The base carries a 25 kg robot arm with 5 kg of payload on a flat stand, held by six M6 screws on a 140 mm circle and two 6 mm dowels midway between screws on the same circle; 600 are needed a year, for indoor use with splashes. Measured up from the stand, the first joint's output flange faces down at 57.5 mm with a 64 mm spigot, 14 M4 screws and a 4 mm dowel on a 77 mm circle (16 equal places, one for the dowel and the opposite one free), while the housing above turns with a 117 mm ring at 73 mm, a rubber lip of 113 mm diameter that reaches 1.1 mm below this ring and keeps splashes out, and M4 screw heads on a 102 mm circle that hang down to 69 mm. The joint puts up to 204 N m on the base in twist or tilt, its cables need a loop of 31 mm radius below the flange and a clip, held by an M3 screw midway between two M4 screws on the 77 mm circle, and leave by an M20 × 1.5 panel connector at the back, and a 126 mm round plate, 2 mm thick, with three M3 button-head screws (heads 1.65 mm high) on a 112 mm circle closes the underside.

The arm's flange has to be screwed on from below, so the base is a bell that opens wholly downward. That hollow, 118 mm wide at the foot and narrowing to the roof, draws from the sand without a core. I cast it in A356 and mill only foot, mouth, inlet and the seats under the M4 and M6 heads.

The top ends at 72.2 mm, 0.8 mm under the turning ring, and so presses its lip by 0.3 mm. A 110.6 mm recess clears the joint's screw heads, and the flange seat below it is 7 mm thick.

The foot is 156 mm across, just enough to surround the M6 heads. Each head sits in an open recess on 11 mm of metal, with about 5 mm of wall left to the hollow. The outside flares from 117 mm at the top to this foot.

Three drafted ribs inside take the plate's screws, and a 4 mm recess keeps plate and heads above the stand. A 34 mm boss carries the connector's thread, 22 mm above the stand.

The part in build123d (millimetres):

```python
"""Base."""

import math
from types import SimpleNamespace as Sizes
from build123d import *

SHOULDER_HEIGHT = 220
EFFICIENCY = 0.7
JOINT_GAP = 0.8  # between the housing's turning ring and the top of the base
SLIP = 0.03
LEAD_IN = 0.5
THICK_FOAM = Sizes(free=3, gap=1.8)
PITCH = {2: 0.4, 2.5: 0.45, 3: 0.5, 4: 0.7, 6: 1, 8: 0.75, 12: 1, 20: 1.5}
CLEARANCE = {2: 2.4, 2.5: 2.9, 3: 3.4, 4: 4.5, 6: 6.6}
HEAD = {2: 3.8, 2.5: 4.5, 3: 5.5, 4: 7}  # ISO 4762
DRILL_POINT = 140


def cartridge(**sizes):
    """Adds the levels along the joint's axis: z = 0 is the housing's mouth, 89 mm above the stand, and +z is down toward the link, which here is the base."""
    j = Sizes(**sizes)
    j.race_top = j.ring - j.lip
    j.race_foot = j.race_top - j.race
    j.brim_foot = j.race_foot - BRIM
    j.seat = j.brim_foot - j.flange
    j.spline_foot = j.race_top + 1
    j.spline_top = j.spline_foot + j.spline_w
    j.wave_top = j.spline_top - WAVE_GAP
    j.wave_foot = j.wave_top - j.wave_w
    j.shaft_top = j.spline_top + j.seal_w - 1
    j.output = j.spline_top + j.output_w
    j.heads = j.output + j.link_wall
    j.neck_top = j.output + PILOT_HEIGHT + j.neck
    j.nose = j.wave_foot - NOSE_GAP
    j.shaft_seal_foot = j.nose - j.seal_w
    j.spring_foot = j.shaft_seal_foot - 1.5 - WAVE_SPRING
    j.front_bearing = j.spring_foot - j.bearing_w
    j.stator_top = j.seat - 1.5
    j.rotor_top = j.stator_top - END_TURNS
    j.rotor_foot = j.stator_top - j.stator_l + END_TURNS
    j.shield_top = j.stator_top - j.stator_l - 3
    j.rear_bearing = j.shield_top + 0.5 - j.bearing_w
    j.brake_top = j.rear_bearing - BRAKE_SPIGOT - SPIGOT_GAP
    j.brake_foot = j.brake_top - j.brake_l
    j.shaft_foot = j.brake_foot - 3.5
    j.tail = j.brake_foot - MOUNT_HEIGHT - READ_HEAD
    j.tube_end = j.tail - TAIL_BEARING_W - TAIL_END_PLAY - 1
    j.rollers = (j.race_foot + j.race_top - 3) / 2
    j.stack_circle = (j.carrier + j.stator) / 2
    j.rated = min(int(EFFICIENCY * j.watts / math.radians(j.speed)), j.mean)
    return j


BRIM = 3
END_TURNS = 4
WAVE_GAP = 1.7
NOSE_GAP = 1.5
WAVE_SPRING = 2
BRAKE_SPIGOT = 1.5
SPIGOT_GAP = 0.1
MOUNT_HEIGHT = 6
READ_HEAD = 2
TAIL_BEARING_W = 4
PILOT_HEIGHT = 3
TAIL_END_PLAY = 0.1
LARGE = cartridge(
    size=25, mean=140, peak=204, watts=560, holds=2.4, speed=180, preload=80, grams=dict(gear=520, race=790, stator=620, rotor=160, brake=330),
    outer=110, circle=102, screws=12, screw=4, screw_l=35, ring=16, lip=2.5, race=18, flange=4.5, mouth=94, pin_circle=102,
    spline=85, spline_w=12, flex=63, wave_w=9, seal=94, output_circle=77, places=16, skip=8, link_screw_l=35, dowel=4, dowel_l=20, output_w=5, pilot=64, link_wall=7, neck=12, clip=6.5,
    carrier=91, stator=76, stator_l=32, rotor=46, rotor_seat=28, journal=25, bearing=37, bearing_w=7, bearing_name=6805, snap=24.3, track=24, shaft_seal=32, collar=28, collar_seal=35, seal_w=4,
    hub=23, flats=22, encoder_seat=22, shaft_bore=19.5, tube=18, tube_wall=1.5, bridge=4.5, brake_l=14, stack=3, stack_l=30, encoder=42, tail_bore=20, tail_bearing=27, tail_name=6704, notch=6)
SHOULDER = Sizes(joint=LARGE, column=58.5, waist=0, height=131, mouth=58.5, length=78, head=65.5, rim=43, tilt=28, front=(62, 23), back=(66, 42), side=(38, 14),
                 crown=82, crown_r=58.5, crown_drop=10, wall=4.5, screw=3, foam=THICK_FOAM, notches=(0, 90, -90), throat=12, outlet=True, board=80, board_hole=22, board_circle=70, board_y=0, pad=(18, 30))
STOCK = 2  # on cast faces that are machined
DRAFT = 2
BACK_FACE = 4
CLIP_SCREW = 3
FOOT_RADIUS, FOOT_HEIGHT, FLARE, FOOT_CIRCLE, FOOT_BOLTS, FOOT_RECESS, FOOT_FLOOR = 78, 24, (66, 48), 140, 6, 12, 11
RECESS_EDGE = 2  # the radius round each bolt's recess
BASE_ROOM, BASE_RIB, BASE_PLATE, PLATE_RECESS, PLATE_CIRCLE = 118, 9, 126, 4, 112
FOOT_PIN, FOOT_PIN_DEPTH = 6, 9  # two dowel holes in the foot
INLET_HEIGHT, INLET_BOSS, INLET_FACE = 22, 34, 80  # the cable socket at the back


def polar(radius, angle):
    return radius * math.cos(math.radians(angle)), radius * math.sin(math.radians(angle))


def circle_of(diameter, count, start=0):
    return [polar(diameter / 2, start + 360 * k / count) for k in range(count)]


def chamfered(profile):
    """A profile of (r, z) corners; a third number breaks that corner."""
    points = []
    for before, p, after in zip(profile[-1:] + profile, profile, profile[1:] + profile):
        here = Vector(*p[:2])
        points += [here + (Vector(*q[:2]) - here).normalized() * p[2] for q in (before, after)] if len(p) > 2 else [here]
    return [(p.X, p.Y) for p in points]


def half_section(profile):
    return Face(Wire.make_polygon([(r, 0, z) for r, z in chamfered(profile)]))


def holes(kind, d, points, z, depth, through=False, way=-1):
    """A group of "drill", "ream", "tap" or "sink" (flat-bottomed) holes that start at z and run along way."""
    core = round(d - PITCH[d], 1 if d > 3 else 2) if kind == "tap" else round(d - 0.2, 1) if kind == "ream" else d
    drilled = depth if through or kind in ("drill", "sink") else depth + (2 * PITCH[d] + 0.5 if kind == "tap" else 1)
    return Sizes(kind=kind, d=d, core=core, points=points, z=z, depth=depth, drilled=drilled, through=through, way=way)


def bores(groups, at=Location()):
    """What the hole groups take away."""
    cut = []
    for g in groups:
        bore = g.core
        tip = 0 if g.through or g.kind == "sink" else bore / 2 / math.tan(math.radians(DRILL_POINT / 2))
        steps = [(0, 0), (g.d / 2, 0), (g.d / 2, g.depth), *([(bore / 2, g.depth), (bore / 2, g.drilled)] if g.drilled > g.depth else []), (0, g.drilled + tip)]
        one = Solid.revolve(half_section([(r, g.z + g.way * s) for r, s in steps]), 360, Axis.Z)
        cut += [at * Pos(x, y) * one for x, y in g.points]
    return cut


def spun(profile, at=Location()):
    return at * Solid.revolve(half_section(profile), 360, Axis.Z)


def rod(d, foot, top, at=Location()):
    return spun([(0, foot), (d / 2, foot), (d / 2, top), (0, top)], at)


def oval(width, x0, x1, z=0.0):
    """A slot's outline at height z, with its end centres at x0 and x1."""
    with BuildSketch() as sketch, Locations(((x0 + x1) / 2, 0)):
        SlotCenterToCenter(x1 - x0, width)
    return Pos(0, 0, z) * sketch.face()


def drafted_slot(width, x0, x1, foot, top, draft):
    grow = 2 * (top - foot) * math.tan(math.radians(draft))
    return Solid.make_loft([oval(width, x0, x1, foot).outer_wire(), oval(width + grow, x0, x1, top).outer_wire()], True)


def link_bolts(j):
    return [p for k, p in enumerate(circle_of(j.output_circle, j.places)) if k % j.skip]


def dowel_place(j):
    return [(j.output_circle / 2, 0)]


def link_mouth(j):
    return j.ring + JOINT_GAP


def link_recess(j):
    return (j.circle + HEAD[j.screw]) / 2 + 0.8


def head_seat(j):
    return (j.output_circle + HEAD[j.screw]) / 2 + 0.8


def link_profile(j, stock=0.0):
    """What is taken out where a link sits on an output flange: the recess over the joint's screws, the pilot, and the seat of the link's own screws."""
    r, pilot, top = link_recess(j) - stock, j.pilot / 2 - stock, j.heads + BACK_FACE
    bore = [(pilot, j.output - stock), (pilot, top)] if stock else [(pilot, j.output, LEAD_IN), (pilot, j.heads), (head_seat(j), j.heads), (head_seat(j), top)]
    return [(0, -5), (r, -5), (r, j.output - stock), *bore, (0, top)]


def clip_seat(j):
    """On the seat of a link's screws, between two of them; x points away from the axis."""
    return Rot(0, 0, 360 * j.clip / j.places) * Pos(j.output_circle / 2, 0, j.heads)


def link_holes(j):
    clip = clip_seat(j).position
    return [holes("drill", CLEARANCE[j.screw], link_bolts(j), j.output, j.link_wall, True, 1), holes("ream", j.dowel + SLIP, dowel_place(j), j.output, j.link_wall, True, 1),
            holes("tap", CLIP_SCREW, [(clip.X, clip.Y)], j.output, j.link_wall, True, 1)]


def base_joint():
    return Pos(0, 0, SHOULDER_HEIGHT - SHOULDER.height) * Rot(0, 180, 0) * Rot(0, 0, 90)


def base_level(z):
    return SHOULDER_HEIGHT - SHOULDER.height - z


def inlet():
    return Pos(0, INLET_FACE, INLET_HEIGHT) * Rot(-90, 0, 0)


def foot_pins():
    return circle_of(FOOT_CIRCLE, 2, 180 / FOOT_BOLTS)


def base_holes():
    """From below, from above, and at the inlet."""
    bolts = circle_of(FOOT_CIRCLE, FOOT_BOLTS)
    return ([holes("drill", CLEARANCE[6], bolts, 0, FOOT_FLOOR, True, 1), holes("tap", 3, circle_of(PLATE_CIRCLE, 3), PLATE_RECESS, 7, way=1),
             holes("ream", FOOT_PIN, foot_pins(), 0, FOOT_PIN_DEPTH, way=1)],
            [holes("sink", FOOT_RECESS - 1, bolts, FOOT_FLOOR + STOCK, STOCK)], [holes("tap", 20, [(0, 0)], 0, INLET_FACE - BASE_ROOM / 2 + 3, True)])


def base_room(foot=-5.0):
    """The hollow under the base's roof, with three ribs for the plate's screws."""
    roof = base_level(LARGE.heads + STOCK)
    hollow = spun([(0, foot), (BASE_ROOM / 2, foot), (BASE_ROOM / 2, 0), (BASE_ROOM / 2 - 2, roof, 4), (0, roof)], Rot(0, 0, 30))
    return hollow.cut(*(Rot(0, 0, 120 * k) * drafted_slot(BASE_RIB, PLATE_CIRCLE / 2, BASE_ROOM / 2 + 5, -STOCK, roof + 1, DRAFT) for k in range(3)))


def base_body(stock=0.0):
    """The outside of the base, with stock on its foot, mouth and inlet."""
    top, lean = base_level(link_mouth(LARGE)), math.tan(math.radians(DRAFT))
    with BuildPart() as base:
        with BuildSketch(Plane.XZ.rotated((0, 0, 180 / FOOT_BOLTS))):
            with BuildLine():
                mouth = [(SHOULDER.column, top), *[(SHOULDER.column - stock * lean, top + stock)] * bool(stock), (0, top + stock)]
                side = Polyline(*mouth, (0, -stock), (FOOT_RADIUS + 0.3 + stock * lean / 2, -stock), (FOOT_RADIUS - 0.2, FOOT_HEIGHT))
                ThreePointArc(side @ 1, FLARE, side @ 0)
            make_face()
            fillet(vertices().sort_by_distance((FOOT_RADIUS, FOOT_HEIGHT, 0))[0], 8)
        revolve(axis=Axis.Z)
        with BuildSketch(Plane.XZ.offset(-INLET_FACE - 1.5 * stock)):
            with Locations((0, INLET_HEIGHT)):
                Circle(INLET_BOSS / 2)
            Polygon((-INLET_BOSS / 2 - 0.8, -stock), (INLET_BOSS / 2 + 0.8, -stock), (INLET_BOSS / 2 - 0.01, INLET_HEIGHT + 0.6), (0.01 - INLET_BOSS / 2, INLET_HEIGHT + 0.6), align=None)
        extrude(amount=INLET_FACE - SHOULDER.column + 1.5 * stock + 3)
        add([Rot(0, 0, 60 * k) * drafted_slot(FOOT_RECESS, FOOT_CIRCLE / 2, FOOT_RADIUS + 10, FOOT_FLOOR + STOCK, top, 1.1) for k in range(FOOT_BOLTS)], mode=Mode.SUBTRACT)
        fillet(edges(Select.NEW).filter_by_position(Axis.Z, FOOT_FLOOR + STOCK + 1, top), RECESS_EDGE)
    return base.part


below, above, side = base_holes()
with BuildPart() as base:
    add(base_body())
    add(base_room(), mode=Mode.SUBTRACT)
    add(spun(link_profile(LARGE), base_joint()), mode=Mode.SUBTRACT)
    add(rod(BASE_PLATE + 1, 0, PLATE_RECESS), mode=Mode.SUBTRACT)
    add(bores(link_holes(LARGE), base_joint()) + bores(below + above) + bores(side, inlet()), mode=Mode.SUBTRACT)

result = base.part
```
